Cables run through the middle of a robot joint whose motor shaft spins round them at 4,800 rpm. A guard is needed that turns with the slow output. It also centres the next link and carries the output encoder's ring. Heights count from the output face, plus toward the next link.

- Output ring: recess 22 mm in diameter, from 0 to -5, then a 19 mm bore.
- Next link: pilot bore 22 mm, at least 2 mm deep.
- Motor shaft: bore 19 mm.
- Encoder ring: bore 17.04 mm, 3 mm long, from -63.6 to -66.6, fitted from the rear.
- The joint's rear face is at -70; nothing may stand beyond it.
- A cable's plug, 13.6 × 5.3 mm in section, must pass through.
- Links are taken off and refitted in service.
- 150 a year.

The plug's diagonal is 14.6 mm, so the bore is 15 mm. Outside, the spinning shaft leaves 19 mm. A tube of 18 mm keeps 0.5 mm clear all round and has a 1.5 mm wall.

I turn it from 42CrMo4 bar in one piece, 71.8 mm long. The head, 21.96 mm in diameter, fills the 5 mm recess and stands 2 mm out of it, so the same diameter centres both the tube and the next link. Steel keeps that edge from bruising when a link is refitted. The head has 0.04 mm of play in the recess, so it is bonded there, pressed down on the recess's floor. Loose, it could turn in the output ring or come out with a link.

At the rear the tube steps down to 17 mm. The shoulder at -63.6 sets the encoder ring's height without a gauge, and the ring comes on from behind and is bonded too. The end stops at -69.8, just inside the joint's rear face. The bore's front edge is broken by 0.5 mm, where the cables bend out of it. Its rear edge has a radius of 0.5 mm: the cables bend round it too, on their way in from the driver board, and the tube turns against them, so a sharp steel corner could wear through their jackets. The 1 mm wall there has room for it, and keeps 0.3 mm of flat end beside the 0.2 mm chamfer outside.

The model, in FreeCAD:

```python
"""Long cable tube."""

import math
import FreeCAD as App
import Part
from FreeCAD import Vector

BIG_END = dict(bore=15, tube=18, pilot=22)
LONG = dict(end=BIG_END, half=33)  # a longer motor, for the knees
SPIGOT = 4
TUBE_HEAD = 5
PILOT = 2
LEAD_IN = 0.5
SLIDE_FIT = 0.04

u = LONG

e, c = u["end"], LEAD_IN

# Heights along the unit's axis
foot = -2 * u["half"]
output_ring = foot - 0.6
end = foot - SPIGOT

bore, r, head, tail, shoulder = e["bore"] / 2, e["tube"] / 2, (e["pilot"] - SLIDE_FIT) / 2, (e["tube"] - 1) / 2, output_ring + 3
rear = end + 0.2

corners = [(bore, rear + c), (bore, PILOT - c), (bore + c, PILOT), (head - c, PILOT), (head, PILOT - c),
           (head, c - TUBE_HEAD), (head - c, -TUBE_HEAD), (r, -TUBE_HEAD), (r, shoulder), (tail, shoulder),
           (tail, end + 0.4), (tail - 0.2, rear), (bore + c, rear)]
points = [Vector(x, 0, z) for x, z in corners]
edges = [Part.LineSegment(a, b).toShape() for a, b in zip(points, points[1:])]

# rounded at the rear, where the cables bend in
k = c * (1 - math.sqrt(0.5))
edges.append(Part.Arc(points[-1], Vector(bore + k, 0, rear + k), points[0]).toShape())

profile = Part.Face(Part.Wire(edges))
result = profile.revolve(Vector(0, 0, 0), Vector(0, 0, 1), 360)
Part.show(result)
```
